A wheelchair's seat stands on a steel tube, 50.8 mm across with a 2 mm wall. This part is the tube's foot on an aluminium deck 9.5 mm thick.

- The tube stands square to the deck; its axis is the datum.
- The deck has four M6 threads at ±32 mm in both directions.
- Electronics leave free room of ±47 mm to the sides.
- Ahead, the rim of a plastic wall stands on the deck, 42.5 mm from the tube's axis. The wall is screwed down after this part.
- Worst load: 281 N m sideways, when somebody leans on one armrest.
- The screws must be reachable from above.
- Dry indoor use, with an occasional spill.
- One per chair, 10 a year.

The tube is steel, so a steel plate can be welded round it and coated with it. I choose a laser-cut S355 square, 84 mm wide and 4.76 mm thick, with a 51.1 mm hole that locates the tube for welding.

Tilting about its edge, the plate pulls two screws with about 281/0.151 = 1.9 kN each. A corner screw sits 19.9 mm outside the tube, measured on the diagonal. It bends the plate there by 37 N m over a width of 68 mm, which gives 144 MPa. S355 has more than twice that.

The 84 mm width leaves 10 mm outside each screw's centre, and 5 mm to the electronics on each side. Ahead, only 0.5 mm is left to the wall's rim, so the plate can't grow there. The 6.6 mm holes allow for some distortion by the weld.

The model, in build123d:

```python
"""Column flange."""

from build123d import *

PLATE_S = 4.76
CLEAR = {3: 3.4, 4: 4.5, 5: 5.5, 6: 6.6, 8: 9, 10: 11}
COLUMN_D = 50.8
COLUMN_FLANGE, COLUMN_SCREWS = 84, 64

with BuildPart() as part:
    with BuildSketch():
        RectangleRounded(COLUMN_FLANGE, COLUMN_FLANGE, 10)
        Circle(COLUMN_D / 2 + 0.15, mode=Mode.SUBTRACT)
        with GridLocations(COLUMN_SCREWS, COLUMN_SCREWS, 2, 2):
            Circle(CLEAR[6] / 2, mode=Mode.SUBTRACT)
    extrude(amount=PLATE_S)

result = part.part
```
